- The talk button on the back of a plush toy: it passes a child's push to a small switch.
- Datum: the circuit board's face under the panel, heights in mm.
- The switch body is 6.2 square and 2.6 high. Its plunger is 2.9 across with its top at 4.3. It clicks after 0.8 of travel, is flat after 1.4, and springs back by itself.
- Panel from 6.2 to 8.2, with a hole 8.4 across. Outside it a guard collar rises another 1.5, with a mouth narrowing from 11 to 8.4.
- Posts beside the switch leave a circle 13.4 across between board and panel.
- Working force 3 N. A shove of 50 N must not reach the switch; the board is screwed down on both sides and can take it.
- The cap must not come out through the panel.
- Allow for scatter in the heights of switch, board and panel.
- One per toy, 30,000 a year.

The shove decides the shape: 50 N has to go round a 3 N switch. The cap has a skirt 12.4 mm across outside and 10.2 mm inside, which clears the switch's 8.8 mm diagonal. It hangs 1.5 mm above the board. A press uses 0.4 mm of idle travel and 0.8 mm to the click, then 0.3 mm more before the skirt lands. By then the plunger has moved 1.1 mm of its 1.4, so it is never crushed. The idle and the extra travel take up the scatter in height.

The top of the skirt is a flange behind the panel, wider than the hole, so the cap can't come out. The 8 mm head has 0.2 mm of play a side and ends level with the guard collar. A 2.6 mm stem in the middle pushes the plunger.

It is injection moulded in ABS. The head is hollow, with a 1.6 mm top, which avoids a thick lump. The gate is on the flange, out of sight.

The model, in CadQuery:

```python
"""Button cap. Its origin is the end of the stem, which pushes the tact switch. Its flange lies behind the rear panel,
and its skirt lands on the port board after the click, so that a hard press goes past the switch."""

import cadquery as cq

WALL = 2
THIN_WALL = 1.6
RIB = 1.2
PORT_STANDOFF = 6.2
TACT_HEIGHT = 4.3
TACT_TRAVEL = 0.8
BUTTON_D, BUTTON_FLANGE_D, BUTTON_SKIRT_BORE, BUTTON_STEM_D, BUTTON_PROUD = 8, 12.4, 10.2, 2.6, 1.5
BUTTON_FREE, BUTTON_OVER = 0.4, 0.3  # idle stroke before the switch and overtravel after its click, which take up the scatter of switch, boss and cap
BUTTON_SHOULDER, BUTTON_STROKE = PORT_STANDOFF - TACT_HEIGHT - BUTTON_FREE, BUTTON_FREE + TACT_TRAVEL + BUTTON_OVER

top, skirt = BUTTON_SHOULDER + WALL + BUTTON_PROUD, PORT_STANDOFF - BUTTON_STROKE
cavity = (
    cq.Workplane("XZ")
    .polyline([
        (0, 0),
        (BUTTON_D / 2 - RIB, 0),
        (BUTTON_D / 2 - RIB - 0.05, top - THIN_WALL),
        (0, top - THIN_WALL),
    ])
    .close()
    .revolve(360, (0, 0, 0), (0, 1, 0))
)
stem = (
    cq.Workplane("XZ")
    .polyline([(0, 0), (BUTTON_STEM_D / 2, 0), (BUTTON_STEM_D / 2 + 0.05, top - 1), (0, top - 1)])
    .close()
    .revolve(360, (0, 0, 0), (0, 1, 0))
)
cap = (
    cq.Workplane("XZ")
    .polyline([
        (0, BUTTON_SHOULDER - RIB),
        (BUTTON_SKIRT_BORE / 2 - 0.05, BUTTON_SHOULDER - RIB),
        (BUTTON_SKIRT_BORE / 2, BUTTON_SHOULDER - skirt),
        (BUTTON_FLANGE_D / 2 - 0.05, BUTTON_SHOULDER - skirt),
        (BUTTON_FLANGE_D / 2, BUTTON_SHOULDER),
        (BUTTON_D / 2, BUTTON_SHOULDER),
        (BUTTON_D / 2 - 0.04, top),
        (0, top),
    ])
    .close()
    .revolve(360, (0, 0, 0), (0, 1, 0))
    .edges(">Z")
    .fillet(0.8)
    .cut(cavity)
    .union(stem)
)

result = cap
```
